The wheels of a 95 g toy car that also flies need tyres. Datum: the rim's inner face, on the wheel's axis.

- The rim's seat is 25 mm in diameter and runs from the inner face to 4.9 mm. There a lip of 27.6 mm diameter begins and runs to 6 mm. The inner side is open.
- The axle must stand 17 mm above the floor.

Each tyre carries about 0.24 N. A driven one pushes with up to 8 mN m, and the front ones slide sideways when the car turns. We count on friction of about 0.8 on smooth floors. The tyre also takes the first blow when the car lands or is dropped from 1 m. Every gram has to be flown. 400,000 a year.

Low mass, grip and a soft landing point to foam. Solid rubber would grip as well but weigh several times more. The tyre is pressed from EVA foam in a closed mould.

The outside diameter is 34 mm, from the axle height. About 4.5 mm of foam lies over the seat to take the landing.

The bore is 25.06 mm, which leaves a thin film for glue. The tyre slides on from the open side until a step in its bore meets the lip, so it sits square. The foam carries on over the lip, to 5.8 mm width, and hides most of it.

Peak drive is 8/17 = 0.47 N at the tread, very little for a bond of about 380 mm². The tread is rounded, 1.5 mm lower at its edges, so it slides sideways without catching.

The model, in CadQuery:

```python
"""Tyre."""

import cadquery as cq

TYRE_D = 34
TYRE_W = 6
RIM_D = 27.6
RIM_SEAT_D = 25
RIM_LIP = 1.1

inner, lip, outer = RIM_SEAT_D / 2 + 0.03, RIM_D / 2 + 0.03, TYRE_D / 2
tyre = (
    cq.Workplane("XZ")
    .moveTo(outer - 1.5, 0)
    .lineTo(inner, 0)
    .lineTo(inner, TYRE_W - RIM_LIP - 0.03)
    .lineTo(lip, TYRE_W - RIM_LIP - 0.03)
    .lineTo(lip, TYRE_W - 0.2)
    .lineTo(outer - 1.5, TYRE_W - 0.2)
    .threePointArc((outer, TYRE_W / 2 - 0.1), (outer - 1.5, 0))
    .close()
    .revolve(360, (0, 0, 0), (0, 1, 0))
)

result = tyre
```
